This head closes one end of a spring balancer on a robot arm and passes its pull, up to 9.7 kN, to a pivot eye.

Zero is the outer face, where the steel eye's foot, 43 × 32 mm, sits in the middle; the eye is 82 mm wide above it. The case is a steel tube, 204 mm outside and 194 mm inside, whose end lies at 10 mm. A steel guide tube of 45 mm outside diameter stands on the centreline inside and must be held square. The piston is a ring from 70 to 188 mm across. It comes no nearer than 22 mm in service, but on a loose unit it must come to rest on the head with 4.3 kN.

A fitter must be able to push the piston back from outside while hanging the unit, and to grease the inside. The yearly number is 1,600.

Eye, case and guide tube are all steel and none has to come off again, so the head is S355 and all three are welded to it. It is turned from a slice of bar.

The rim is 204 mm across and 10 mm thick, flush with the case. A spigot of 193.8 mm goes 8 mm into the tube and centres it for welding. The head is then 18 mm thick in all, so the piston runs 4 mm clear of it and still has a flat face to rest on.

A pocket of 45.2 mm, 10 mm deep, holds the guide tube square. The 8 mm floor left under the eye sees 9,700/(π × 45.2 × 8) = 9 MPa of shear round its edge. The pull also bends the head, which is held at its rim, and this is the larger stress. If the 18 mm ring round the pocket takes all the bending, its inner edge sees 2.2 × 9,700/18² = 66 MPa, where 2.2 is the handbook factor for a flat ring of 200 by 45 mm. S355 yields at 275 MPa in bar this thick.

Two M12 threads go right through, 70 mm either side of the centre. There they clear the eye and meet the piston's ring. Long screws push the piston back; afterwards grease goes in and plugs close the holes.

CAD program (FreeCAD, mm):

```python
"""Balancer head. Zero is the middle of the pivot eye: the outer face lies at z = 42, and z runs into the case."""

import FreeCAD as App
import Part
from FreeCAD import Vector

EYE_R = 42
BALANCER_D = 204
JACK_HOLES = [(0, -70), (0, 70)]  # two long screws here hold the piston out while the unit goes on or off its pins; grease goes in the same way

head = Part.makeCylinder(BALANCER_D / 2, 52 - EYE_R, Vector(0, 0, EYE_R))
head = head.fuse(Part.makeCylinder(193.8 / 2, 60 - 52, Vector(0, 0, 52))).removeSplitter()
head = head.cut(Part.makeCylinder(45.2 / 2, 11, Vector(0, 0, 50)))

# a lead-in chamfer on every outside corner: (radius, z)
corners = [(BALANCER_D / 2, EYE_R), (BALANCER_D / 2, 52), (193.8 / 2, 60), (45.2 / 2, 60)]
rims = [e for e in head.Edges if isinstance(e.Curve, Part.Circle)
        and any(abs(e.Curve.Radius - r) < 0.01 and abs(e.Curve.Center.z - z) < 0.01 for r, z in corners)]
head = head.makeChamfer(1, rims)

holes = [Part.makeCylinder(12 / 2, 60 - EYE_R + 2, Vector(x, y, EYE_R - 1)) for x, y in JACK_HOLES]
result = head.cut(holes)
Part.show(result)
```
